A truck's steered drive wheel hangs under this plate, which also carries the steering motor. Datum: steering axis and the plate's underside.

- Below: the outer ring of a slewing bearing, 196 to 240 diameter. On its 220 circle are six M8 threads (from 30°) and two 8 mm dowel holes at 120° and 300°, whose distance scatters by ±0.25.
- A 140 mm motor turns through the middle.
- A stop screw's head, 16 mm wide, turns with the wheel at radius 86, up to 9 mm above the underside. From 180° it may swing ±95°, then must be stopped against 220 N m.
- The chassis shelf lies level with the underside: M12 threads at (±40, ±175), dowel holes at (0, ±175).
- Steering gearmotor at (150, 0): 64 mm spigot, eight M4 screws on a 79 circle from 22.5°.
- The wheel pushes up with 7 kN.
- 200 a year.

Everything here is flat, so one laser-cut S355 plate does it, 15 mm thick. Under the wheel's push each ear sees 3.5 kN × 65 mm / (116 × 15² / 6) = 52 MPa, and the bearing's ring backs the middle.

The gearmotor's seat, the dowel holes and the dowel slot are cut in one set-up, because they set the gears' distance. The bearing's two dowels can't both be round fits when their distance scatters. The one at 300°, nearer the gearmotor, is a round 8 mm hole and places the ring. The other stands in a slot 8.05 wide that gives 1 mm each way along the radius, so it only clocks.

The middle has a 152 mm hole for the motor. Round the 180° side it widens to radius 99, as a way for the stop screw's head. The way's two ends meet the head at ±95°, so no separate stops are needed. 6 mm remain between way and slot.

The model, in CadQuery:

```python
"""Drive plate."""

import math
import cadquery as cq

CLEAR = {3: 3.4, 4: 4.5, 5: 5.5, 6: 6.6, 8: 9, 10: 11, 12: 13.5}  # ISO 273 medium
SIDES = (1, -1)


def both(points):
    """Points (x, y) and their images across the centre line."""
    return [(x, s * y) for s in SIDES for x, y in points]


def grid(us, vs):
    return [(u, v) for u in us for v in vs]


def ring(radius, count, first=0, centre=(0, 0)):
    angles = [math.radians(first + 360 * k / count) for k in range(count)]
    return [(centre[0] + radius * math.cos(a), centre[1] + radius * math.sin(a)) for a in angles]


MODULE = 2.5
GEAR_TEETH = 100
PINION_TEETH = 20
SERVO_X = MODULE * (GEAR_TEETH + PINION_TEETH) / 2
SERVO_SPIGOT = 64
SERVO_SCREWS = ring(39.5, 8, 22.5, (SERVO_X, 0))
SLEW_BORE = 150
SLEW_RACE = 196
SLEW_D = 240
GEAR_CIRCLE, STEER_STOP = 86, 95  # the controller keeps within 90
SLEW_BOLTS, SLEW_DOWELS = ring(110, 6, 30), ring(110, 2, 120)
SLOT_W, SLOT_FREE = 8.05, 1  # a dowel that only clocks is pressed into the bought unit and stands in a slot: +-0.02 across, free each way along the radius
PLATE_T = 15
PLATE_EAR = 175
PLATE_BOLTS, PLATE_DOWELS = both(grid((-40, 40), (PLATE_EAR,))), both([(0, PLATE_EAR)])
STOP_HEAD = 16

half = [(-128, 55, 40), (-58, PLATE_EAR + 21, 15), (58, PLATE_EAR + 21, 15), (125, 70, 40), (SERVO_X + 50, 44, 25)]
sweep = STEER_STOP + math.degrees(math.asin(STOP_HEAD / 2 / GEAR_CIRCLE))

plate = (
    cq.Workplane("XY")
    .polyline([(x, y) for x, y, r in half] + [(x, -y) for x, y, r in half[::-1]])
    .close()
    .extrude(PLATE_T)
)
for x, y, r in half:
    corners = cq.selectors.BoxSelector((x - 1, -y - 1, -1), (x + 1, y + 1, PLATE_T + 1))
    plate = plate.edges("|Z").edges(corners).fillet(r)

# the head of the steering's stop screw runs here
way = (
    cq.Workplane("XY")
    .circle(SLEW_RACE / 2 + 1)
    .extrude(PLATE_T)
    .cut(
        cq.Workplane("XY")
        .polyline([(0, 0)] + [ring(SLEW_D, 1, a)[0] for a in (sweep - 180, 0, 180 - sweep)])
        .close()
        .extrude(PLATE_T)
    )
)

result = (
    plate.faces(">Z")
    .workplane(origin=(0, 0, 0))
    .pushPoints([(0, 0)])
    .hole(SLEW_BORE + 2)
    .cut(way)
    .pushPoints(SLEW_BOLTS)
    .hole(CLEAR[8])
    .pushPoints(PLATE_BOLTS)
    .hole(CLEAR[12])
    .pushPoints(SLEW_DOWELS[1:] + PLATE_DOWELS)  # the dowel nearer the pinion places the slewing ring
    .hole(8)
    .pushPoints(SLEW_DOWELS[:1])
    .slot2D(2 * SLOT_FREE + SLOT_W, SLOT_W, 120)
    .cutBlind(-PLATE_T)
    .pushPoints([(SERVO_X, 0)])
    .hole(SERVO_SPIGOT)
    .pushPoints(SERVO_SCREWS)
    .hole(4)
)
```
